A fixed guard round the spindle of a wafer coater, between the wet bowl and the bearings. It covers a drip trough and leads nitrogen up along the shaft. Heights from its seat, mm.
- Seat: flat flange with a male thread M40x1.5, from 3 to 10. Below the thread is a groove, 37.6 across and 3 high, with an O-ring of 1.8 cord.
- Inside: a slinger, 34 across, turns at 12 to 21; above it the shaft, 16.98. Keep 0.5 off the shaft, 1 off the slinger.
- The rotating hub's skirt, bore 30, ends at 40.5; its roof is at 43.5. Reach up into it without touching.
- A removable liner has a hole of 30 at 34.5, and may stray 3.5 sideways.
- The bowl's opening, 56, at 19, may stray likewise. A rubber collar there, bore 47, must grip this part.
- For cleaning it comes out upward through the bowl.
- Solvents; 150 a year.

Two openings that may stray set the diameters. The bowl's leaves 56 − 7 = 49, so the body is 48, which also stretches the collar by 2%. The liner's leaves 30 − 7 = 23, so the neck is 22.

The neck reaches 42: 1.5 up inside the skirt, and 1.5 below its roof. Drips from the skirt fall outside it, and the gas leaves under the skirt. The bore is 18, a gap of 0.5 round the shaft. Over the slinger the inside is 38.5 wide, up to a roof at 22.

The female thread ends in a plain seat of 40.4. It squeezes the O-ring from 1.8 to 1.4, and so seals the trough. Flats on the body would spoil the collar's grip. Instead two holes of 4, on a 36 circle in the shoulder, take a face spanner from above; they are 2.5 deep in a roof of 4, so they don't leak.

Thread, seat and bore are turned in one chucking from 6061, to keep the gap round the shaft even. It is anodised against the solvents.

The model, in CadQuery:

```python
"""Guard stem. Screwed on the top cap; it reaches up into the hub's skirt, and comes out through the bowl when the trough is cleaned"""

import cadquery as cq

FINE_PITCH = 1.5
RELIEF_W = 3
C03, C05, C1 = 0.3, 0.5, 1  # chamfers
SHANK_D = 17
STEM_D = 48
STEM_THREAD = 40
STEM_TOP_Z = 225
STEM_SHOULDER_Z = 209
SPANNER_HOLES, SPANNER_HOLE = [(18, 0), (-18, 0)], (4, 2.5)  # for a face spanner
STEM_SEAT = (40.4, 3.5)
CAP_TOP_Z = 183
TROUGH_Z = 193

CAP_BORE = SHANK_D + 1
STEM_BORE, STEM_ROOF_Z, STEM_THREAD_Z = CAP_BORE, STEM_SHOULDER_Z - 4, TROUGH_Z + 3

# Radii and levels, with the cap's top as the piece's z = 0
stem = (
    cq.Workplane("XZ", origin=(0, 0, -CAP_TOP_Z))
    .moveTo(STEM_THREAD / 2, CAP_TOP_Z + STEM_SEAT[1])
    .lineTo(STEM_SEAT[0] / 2, CAP_TOP_Z + RELIEF_W)
    .lineTo(STEM_SEAT[0] / 2, CAP_TOP_Z + C05)
    .lineTo(STEM_SEAT[0] / 2 + C05, CAP_TOP_Z)
    .lineTo(STEM_D / 2 - C03, CAP_TOP_Z)
    .lineTo(STEM_D / 2, CAP_TOP_Z + C03)
    .lineTo(STEM_D / 2, STEM_SHOULDER_Z - C1)
    .lineTo(STEM_D / 2 - C1, STEM_SHOULDER_Z)
    .lineTo(11 + 1, STEM_SHOULDER_Z)
    .tangentArcPoint((-1, 1))
    .lineTo(11, STEM_TOP_Z - C05)
    .lineTo(11 - C05, STEM_TOP_Z)
    .lineTo(STEM_BORE / 2, STEM_TOP_Z)
    .lineTo(STEM_BORE / 2, STEM_ROOF_Z)
    .lineTo((STEM_THREAD - FINE_PITCH) / 2, STEM_ROOF_Z)
    .lineTo((STEM_THREAD - FINE_PITCH) / 2, STEM_THREAD_Z)
    .lineTo(STEM_THREAD / 2, STEM_THREAD_Z)
    .close()
    .revolve(360, (0, 0, 0), (0, 1, 0))
)

diameter, depth = SPANNER_HOLE
holes = (
    cq.Workplane("XY")
    .workplane(offset=STEM_SHOULDER_Z - CAP_TOP_Z)
    .pushPoints(SPANNER_HOLES)
    .circle(diameter / 2)
    .extrude(-depth)
)

result = stem.cut(holes)
```
